Lid of a slide-in battery pack for a toy quadcopter; the user must never reach the cell.
Datum: case rim z 0, front end y 0, centreline x 0, mm.
- Case: 27.8 x 71.4, corners 1.6, wall 0.95, inner floor z −9.05.
- Pouch cell: y 3.8 to 55.8, full thickness from y 7.3, top at z −0.95; it needs room to swell.
- Charging board: top at z −2.6, pegs (±10.2, 68.2), lamp (6.6, 67.6), a 2 mm hole at (0, 62.6).
- Under that hole, the case's latch tongue, rooted at y 55.5, may lift 7° and no more.
- USB socket: 7.5 wide, at the rear centre.
- The bay's roof is 1.0 above the rim; its mouth has a notch from x 4.4 to 6.6, 1.7 high, so that the pack enters one way only.
- 100,000 a year.

Only 1.0 mm is free over the rim, so the lid is a 0.9 mm ABS plate, moulded, which slides with 0.1 mm to spare. Its front edge is bevelled as a lead-in. A rib 1 mm wide and 1.5 mm high runs along it off centre and passes the notch; with the pack turned over, the rib has nowhere to go.

The underside does the rest. Tongues 1.2 mm deep locate the lid in the case and take the cement. They stop short of the thick part of the pouch, so they don't use up its room to swell. Two pads press the charging board down on its pegs.

A 1.8 mm pin passes through the hole in the board and ends about 1 mm above the latch tongue, where it meets it at 7° and saves its root from overbending. One 1.2 mm hole near the lamp shows the charge and vents the pack; it lies beyond the cell.

The part in OpenSCAD (millimetres):

```openscad
// Battery lid, in the quadcopter's axes: the case's rim is at z = 25.3 and its front end at y = -10.

$fn = 96;
eps = 0.01;

THIN = 1.0;
SKIN = 0.9;
PLAY = 0.1;
BELLY_Z = 14.2;
FLOOR_Z = BELLY_Z + THIN;
HALF = 22.8;
CELL_L = 52;
CELL_Y = -6.2;
PACK_W = 27.8;
PACK_FRONT = -10;
PACK_REAR = 61.4;
PACK_WALL = 0.95;
PACK_H = 10;
LID_T = SKIN;
PACK_Z = FLOOR_Z + PLAY;
PACK_RIM = PACK_Z + PACK_H;
PACK_LEAD = 0.6;
// a rib on the lid: the pack goes in one way only
KEY_X = 5;
KEY_W = 1;
KEY_H = 1.5;
LATCH_ROOT = 45.5;
LATCH_LIFT = 7;
USB_W = 7.5;
USB_H = 2.6;
CHARGE_PEGS = [[-10.2, 58.2], [10.2, 58.2]];
CHARGE_LAMP = [6.6, 57.6];
LATCH_STOP_Y = 52.6;
LATCH_STOP_D = 1.8;
BOARD_T = 0.8;
CHARGE_Z = PACK_RIM - USB_H - BOARD_T;

top = PACK_RIM + LID_T;
inner = PACK_W / 2 - PACK_WALL - 0.05;

// Places a feature at z0, pointing toward z1, with its root sunk by eps.
module rooted(x, y, z0, z1) {
    translate([x, y, z0])
        mirror([0, 0, z1 < z0 ? 1 : 0])
            translate([0, 0, -eps])
                children();
}

// A round boss: d across at z0, narrowing toward z1.
module post(x, y, d, z0, z1, draft = 0.6) {
    high = abs(z1 - z0);
    rooted(x, y, z0, z1)
        cylinder(h = high + eps, r1 = d / 2 + eps * tan(draft), r2 = d / 2 - high * tan(draft));
}

// A prism from x0 to x1 of an outline in y and z.
module across_x(x0, x1, points) {
    translate([x0, 0, 0])
        rotate([90, 0, 90])
            linear_extrude(height = x1 - x0)
                polygon(points);
}

// A rib or pad: that rectangle at z0, narrowing toward z1.
module rib(x0, x1, y0, y1, z0, z1, draft = 0.6) {
    high = abs(z1 - z0) + eps;
    w = x1 - x0 + 2 * eps * tan(draft);
    l = y1 - y0 + 2 * eps * tan(draft);
    narrowing = 2 * high * tan(draft);
    rooted((x0 + x1) / 2, (y0 + y1) / 2, z0, z1)
        linear_extrude(height = high, scale = [1 - narrowing / w, 1 - narrowing / l])
            square([w, l], center = true);
}

module both_sides() {
    children();
    mirror([1, 0, 0]) children();
}

module pack_plan() {
    translate([0, (PACK_FRONT + PACK_REAR) / 2])
        offset(r = 1.6)
            square([PACK_W - 2 * 1.6, PACK_REAR - PACK_FRONT - 2 * 1.6], center = true);
}

module plate() {
    difference() {
        translate([0, 0, PACK_RIM])
            linear_extrude(height = LID_T)
                pack_plan();
        across_x(-HALF, HALF, [
            [PACK_FRONT - PLAY, top - 0.45],
            [PACK_FRONT + 2 * PACK_LEAD, top],
            [PACK_FRONT + 2 * PACK_LEAD, top + eps],
            [PACK_FRONT - PLAY, top + eps]
        ]);
    }
}

difference() {
    union() {
        plate();
        rib(KEY_X, KEY_X + KEY_W, PACK_FRONT + 2 * PACK_LEAD, PACK_REAR - 0.2, top, top + KEY_H);

        // Tongues that locate it and take the cement; pads that hold the charging board down, and a pin through that which stops the latch
        both_sides() {
            for (y = [[PACK_FRONT + 2, CELL_Y + 3], [CELL_Y + CELL_L + 1, PACK_REAR - 6]])
                rib(inner - THIN, inner, y[0], y[1], PACK_RIM, PACK_RIM - 1.2);
            rib(USB_W / 2 + 0.5, 8.5,
                PACK_REAR - PACK_WALL - THIN - 0.05, PACK_REAR - PACK_WALL - 0.05,
                PACK_RIM, PACK_RIM - 1.2);
        }
        for (p = CHARGE_PEGS)
            post(p[0], p[1], 2.2, PACK_RIM, CHARGE_Z + BOARD_T);
        post(0, LATCH_STOP_Y, LATCH_STOP_D, PACK_RIM,
             PACK_Z + PACK_WALL + (LATCH_STOP_Y + LATCH_STOP_D / 2 - LATCH_ROOT) * tan(LATCH_LIFT));
    }

    // The only opening lies beyond the cell: it shows the charging lamp, and vents the pack
    translate([CHARGE_LAMP[0] + 0.8, CHARGE_LAMP[1], PACK_RIM - eps])
        cylinder(h = LID_T + 2 * eps, d = 1.2);
}
```
